A 2.2 kg camera screws to tripods and ceiling plates through one thread in its die-cast aluminium floor. Design the threaded piece that sits in that floor.

Measure from the outer face of the mounting pad, inward:

- thread 1/4-20 UNC to ISO 1222, opening at the pad's face
- the floor's boss has a plain 9.5 mm bore, 8.8 long, open at both ends; the piece can be fitted from inside
- a live circuit board lies 11 mm in, and users will try screws that are too long
- a 50 N push on the camera's head, levered over the 48 mm pad, pulls the piece outward with about 360 N
- the thread is used often, by hand, for years

Yearly need: 4,000.

Repeated use would wear a thread cut in the aluminium, so the thread gets its own brass piece, turned, knurled and tapped in one chucking.

It is pressed in from inside. A flange 12 across and 1.2 thick lands on the boss's inner end, so the pull seats the insert instead of drawing it out: 360 N over the 42 mm² ring is under 9 MPa. The knurl, 9.56 in a 9.5 bore, resists turning, and a 0.4 chamfer leads it in.

The hole is blind. The thread is 7 deep and its drill stops at 9 in a piece 10 long, so an overlong screw meets brass and not the live board, which stays 1 mm clear. A flat-bottomed drill must finish the hole: the point of a common 118° drill is 1.5 long at this size and would break through the 1 mm floor. The 2 mm below the thread, 1.6 pitches, take the lead of a bottoming tap.

The model, in build123d:

```python
"""Tripod insert."""

from build123d import *

TRIPOD_THREAD = 6.35
TRIPOD_DEEP = 7
TRIPOD_DRILL = (5.1, 9)
TRIPOD_KNURL = 9.56
TRIPOD_L = 8.8
TRIPOD_FLANGE = (12, 1.2)
LOW = (Align.CENTER, Align.CENTER, Align.MIN)
CUT = Mode.SUBTRACT


def turned(*profile, axis=Axis.Z):
    """A body of revolution from (radius, height) corners."""
    points = [(r, 0, h) if axis == Axis.Z else (h, 0, r) for r, h in profile]
    return Solid.revolve(Face(Wire.make_polygon(points)), 360, axis)


(flange, thick), d = TRIPOD_FLANGE, TRIPOD_KNURL
with BuildPart() as insert:  # 1/4-20 UNC, knurled; blind, so that a long screw bottoms in the brass
    add(turned((0, 0), (d / 2 - 0.4, 0), (d / 2, 0.4), (d / 2, TRIPOD_L), (flange / 2, TRIPOD_L), (flange / 2, TRIPOD_L + thick), (0, TRIPOD_L + thick)))
    Cylinder(TRIPOD_THREAD / 2, TRIPOD_DEEP, align=LOW, mode=CUT)
    Cylinder(TRIPOD_DRILL[0] / 2, TRIPOD_DRILL[1], align=LOW, mode=CUT)

result = insert.part
```
